- 300,000 a year of the lower closure for a miniature see-through servo, which drops into a 20.5 x 8.8 mm cut-out.
- Datum: centre of the servo's flat base, x along, z up, mm. Nothing may stand below z 0.
- Body above: seam at z 6.5, outline 20.2 x 8.5, corners R1. Blind holes Ø1.04 x 2.2 at (8.85, -3) and (-8.85, 3). Two lips hang 0.4 below the seam, outer faces 6.9 apart, x -3 to 7.
- Screws Ø1 enter from below at (-8.85, -3) and (8.85, 3); heads Ø1.8 x 0.6.
- Motor Ø6 at x -6.15, lower end z 1.7, held by adhesive; two tags reach z 1.0 at y ±1.2, with wires toward +x.
- Board 10.6 x 6.7, underside z 2.0, centred at x 2.3, resting upward on legs at x 1.8.
- A flat lead lies across the rim at the +x end.
- Damp, dust, knocks.

This is a tray that closes the servo and backs up what hangs above it. I mould it in clear SAN with 0.7 mm walls, a 0.9 mm floor and 0.6 degrees of draft, widest at the seam so that it leaves the mould freely.

Two 1 mm pegs, 2 mm long, locate it in the body. The screws pass through posts in the other two corners, with their heads in notches 0.7 mm deep, so the 0.6 mm heads stay above the base. The peg posts are cored 4.5 mm deep from below, as solid ones would sink.

A curved cup stands 0.15 mm under the motor's rim, to catch the can if the adhesive lets go. Over a level floor the motor's tags would have only 0.1 mm and land first, 0.05 mm before the rim meets the cup. So the floor inside the cup is sunk by 0.2 mm, to z 0.7, which gives the tags 0.3 mm and lets the rim land first. That leaves the floor 0.7 mm thick there, like the walls. The cup is open toward the board for the wires. Two ledges end 0.1 mm below the board and keep it on its legs. The rim is flat under the lead, so the cores can be clamped there.

The model, in CadQuery:

```python
"""Bottom cover."""

import math
import cadquery as cq

LENGTH, WIDTH, CORNER = 20.2, 8.5, 1
WALL = 0.7
DRAFT = 0.6
LOWER_SEAM = 6.5
FLOOR = 0.9
DECK_UNDER = 13.7
EDGE = 0.2
LEAD_IN = 0.3
RIM_PLAY = 0.1  # a side; the pegs locate the covers
POST_INSET = 1.25
POST_X, POST_Y = LENGTH / 2 - POST_INSET, WIDTH / 2 - POST_INSET
SCREW_POSTS = [(-POST_X, -POST_Y), (POST_X, POST_Y)]
PEG_POSTS = [(POST_X, -POST_Y), (-POST_X, POST_Y)]
POSTS = SCREW_POSTS + PEG_POSTS
POST_R = 1.2
POST_HOLE, PEG_D, PEG_LENGTH = 1.05, 1, 2  # the pegs locate this cover in the body
HEAD_SEAT, POST_CORE = 0.7, 4.5
CASE_HEAD_D = 1.8
MOTOR_X = -6.15
HEAD_ROOM = 0.15
MOTOR_D = 6
MOTOR_L = 12
CUP_R, CUP_ANGLE = 2.5, 220  # the tray's cup under the motor's rim
CUP_SINK = 0.2  # the floor inside the cup, under the motor's tags
BOARD_Z = 2
LEG_X = 1.8
LEDGE_Y, LEDGE_L = 2.95, 0.8


def lean(height, draft=DRAFT):
    return height * math.tan(math.radians(draft))


def level(z):
    return cq.Workplane("XY", origin=(0, 0, z))


def case_outline(inset=0):
    return (
        cq.Sketch()
        .rect(LENGTH - 2 * inset, WIDTH - 2 * inset)
        .vertices()
        .fillet(CORNER - inset)
        .reset()
    )


def room_outline(inset, post_r):
    """The inside of a cover, with a post of that radius left standing in each corner."""
    return (
        cq.Sketch()
        .rect(LENGTH - 2 * inset, WIDTH - 2 * inset)
        .push(POSTS)
        .circle(post_r, mode="s")
        .reset()
        .clean()
    )


def polar(radius, angle):
    return radius * math.cos(math.radians(angle)), radius * math.sin(math.radians(angle))


def sector(workplane, inner, outer, start):
    """A ring's sector about -x, from the start angle round to its mirror image."""
    return (
        workplane.moveTo(*polar(inner, start))
        .threePointArc((-inner, 0), polar(inner, -start))
        .lineTo(*polar(outer, -start))
        .threePointArc((-outer, 0), polar(outer, start))
        .close()
    )


depth = LOWER_SEAM - FLOOR
room = (
    level(FLOOR)
    .placeSketch(
        room_outline(WALL + lean(depth), POST_R + lean(depth)),
        room_outline(WALL, POST_R).moved(cq.Location(cq.Vector(0, 0, depth))),
    )
    .loft()
    .faces("<Z")
    .edges()
    .fillet(EDGE)
)
tray = (
    level(0)
    .placeSketch(
        case_outline(lean(LOWER_SEAM)),
        case_outline().moved(cq.Location(cq.Vector(0, 0, LOWER_SEAM))),
    )
    .loft()
    .faces("<Z")
    .edges()
    .fillet(EDGE)
    .cut(room)
)
motor_r = MOTOR_D / 2 + RIM_PLAY
tray = tray.cut(
    cq.Workplane(obj=cq.Solid.makeCone(motor_r, motor_r + lean(depth), depth, cq.Vector(MOTOR_X, 0, FLOOR)))
)

# A cup stands under the motor's rim, open toward the board for the wires.
motor_floor = cq.Workplane("XY", origin=(MOTOR_X, 0, FLOOR))
cup = sector(motor_floor, CUP_R, MOTOR_D / 2 + WALL / 2, 180 - CUP_ANGLE / 2)
tray = tray.union(cup.extrude(DECK_UNDER - MOTOR_L - HEAD_ROOM - FLOOR))

# The floor inside it is sunk, so that the rim lands before the motor's tags
tray = tray.cut(cq.Workplane("XY", origin=(MOTOR_X, 0, FLOOR)).circle(CUP_R).extrude(-CUP_SINK))

# Two ledges keep the board on the body's legs
ledge_w = (WIDTH - WALL) / 2 - LEDGE_Y
ledges = (
    level(FLOOR)
    .pushPoints([(LEG_X, side * (LEDGE_Y + ledge_w / 2)) for side in (-1, 1)])
    .rect(LEDGE_L, ledge_w)
    .extrude(BOARD_Z - RIM_PLAY - FLOOR)
)
tray = tray.union(ledges)

# All four corners are notched for a screw's head.
notch = 2 * POST_INSET + CASE_HEAD_D + EDGE
notches = (
    level(0)
    .rarray(LENGTH, WIDTH, 2, 2)
    .rect(notch, notch)
    .extrude(HEAD_SEAT)
    .edges("|Z")
    .fillet(CASE_HEAD_D / 2)
)
tray = tray.cut(notches)

screw_l = LOWER_SEAM - HEAD_SEAT
screw_hole = cq.Solid.makeCone(POST_HOLE / 2, POST_HOLE / 2 + lean(screw_l), screw_l)
tray = tray.cut(level(HEAD_SEAT).pushPoints(SCREW_POSTS).eachpoint(screw_hole))

pegs = (
    level(LOWER_SEAM)
    .pushPoints(PEG_POSTS)
    .circle(PEG_D / 2)
    .extrude(PEG_LENGTH)
    .faces(">Z")
    .edges()
    .chamfer(LEAD_IN)
)
tray = tray.union(pegs)

# The peg posts are cored from below against sink
core = cq.Solid.makeCone(POST_HOLE / 2 + lean(POST_CORE), POST_HOLE / 2, POST_CORE)
tray = tray.cut(level(HEAD_SEAT).pushPoints(PEG_POSTS).eachpoint(core))

result = tray
```
